Two links of equal length carry a heater head on a column and keep its angle as it rises. This is the upper one. At each end it holds a steel pivot sleeve, 16 mm across and 46.5 mm long, which lies level and crosswise. The sleeves' axes are 1,100 mm apart and must match the lower link, or the head tilts as it moves. The lower link is 50 mm high. At the top of the lift the two links' centrelines come within 50 mm of each other, and fingers may be near. The head's overhang then pulls on the upper link with about 1 kN. It does not bend the link. The workshop is dusty and sometimes damp. Production is 2,000 a year.

A pulling force of 1 kN needs little steel, and the gap to the lower link matters more. I take round S235 tube, 25 mm across with a 1.5 mm wall. At the top of the lift it leaves 50 - 25 - 12.5 = about 13 mm between the links. That can still pinch a finger, so the arm needs a warning label.

Each sleeve passes through a 16.25 mm cross hole and is welded in. The hole takes away almost half of the tube's section and leaves about 57 mm², so the stress is 1,000 / 57 = 18 MPa. The tube runs 16 mm past each pivot, which leaves about 8 mm of wall beyond the hole.

The tube is sawn to 1,132 mm and both holes are drilled in one jig, since their distance sets the head's angle. It is powder coated after welding.

The part in CadQuery (millimetres):

```python
"""Upper link."""

import cadquery as cq

CHANNEL_W = 50
LINK_L = 1100
LINK_END = 16
UPPER_D = 25
LINK_WALL = 1.5
SLEEVE_HOLE = 16.25


def make_upper_link():
    tube = (
        cq.Workplane("YZ", origin=(-LINK_END, 0, 0))
        .circle(UPPER_D / 2)
        .circle(UPPER_D / 2 - LINK_WALL)
        .extrude(LINK_L + 2 * LINK_END)
    )
    bores = (
        cq.Workplane("XZ")
        .pushPoints([(x, 0) for x in (0, LINK_L)])
        .circle(SLEEVE_HOLE / 2)
        .extrude(CHANNEL_W / 2, both=True)
    )
    return tube.cut(bores)


result = make_upper_link()
```
